- What it does: carries one guide roller of a forklift mast, standing out square from a steel plate or a rail's web.
- The plate is 14 or 15 thick and can be drilled. Nothing may stand out behind it.
- The roller's bearing: 35 bore, 25 wide, inner ring 52 outside. It runs in a channel whose web is 38 from the plate's face.
- Shim rings, 35 × 45 and 0.3 to 4 thick in all, go behind the bearing and set the side play at assembly.
- A bronze disc 46 in diameter on the free end clamps the inner ring and rubs on the channel's web. It wears and is replaced.
- Worst radial load: 11.5 kN at the bearing's middle.
- 2,400 a year.

With the thickest shims the load acts 16.5 mm out from the root of the bearing seat: 190 N m. On 35 mm that is 45 MPa, so strength leaves the choice of steel free, and welding decides it. S355 bar is turned and welded to the plate.

A 23.9 mm pilot, 8 mm long, centres the stub in a 24 mm hole and stays inside even the 14 mm wall. The collar, 48 mm in diameter and 4 mm thick, squares it on the face and gives the weld its edge. It is smaller than the inner ring, so it cannot touch the turning roller.

The seat is 34.98 mm for an easy fit. It is 24.8 mm long, 0.2 mm less than the bearing, so the bronze disc always presses on the ring, whatever the shims. An M6 thread 14 mm deep in the end holds the disc, which is changed with one screw.

CAD program (build123d, mm):

```python
"""Roller stub. Welded axle of a guide roller; z = 0 is the face that it stands on."""

from build123d import *

CUT = Mode.SUBTRACT
PITCH = {3: 0.5, 4: 0.7, 5: 0.8, 6: 1, 8: 1.25, 10: 1.5, 12: 1.75, 16: 2}
GUIDE_W = 25
GUIDE_BORE = 35
STUB_PILOT, STUB_PILOT_L, STUB_COLLAR, STUB_COLLAR_H, STUB_THREAD = 24, 8, 48, 4, 14


def holes(d, places, depth):
    """Holes that go in from places, against their z."""
    with Locations(*[place * Pos(0, 0, (1 - depth) / 2) for place in places]):
        Cylinder(d / 2, depth + 1, mode=CUT)


def blind_thread(size, places, depth):
    """A tapped hole, drilled three pitches deeper than its thread."""
    holes(size, places, depth)
    holes(size - PITCH[size], places, depth + 3 * PITCH[size])


def rims(part, *circles):
    """The round edges about z with these (diameter, height)."""
    return [edge for edge in part.edges().filter_by(GeomType.CIRCLE) for d, z in circles if abs(2 * edge.radius - d) < 1e-4 and (edge.arc_center - Vector(0, 0, z)).length < 1e-4]


end, seat = STUB_COLLAR_H + GUIDE_W - 0.2, GUIDE_BORE - 0.02
with BuildPart() as part:
    with BuildSketch(Plane.XZ):
        Polygon((0, -STUB_PILOT_L), (STUB_PILOT / 2 - 0.05, -STUB_PILOT_L), (STUB_PILOT / 2 - 0.05, 0), (STUB_COLLAR / 2, 0), (STUB_COLLAR / 2, STUB_COLLAR_H),
                (seat / 2, STUB_COLLAR_H), (seat / 2, end), (0, end), align=None)
    revolve(axis=Axis.Z)
    chamfer(rims(part, (seat, end), (STUB_PILOT - 0.1, -STUB_PILOT_L)), 1)
    blind_thread(6, [Pos(0, 0, end)], STUB_THREAD)

result = part.part
```
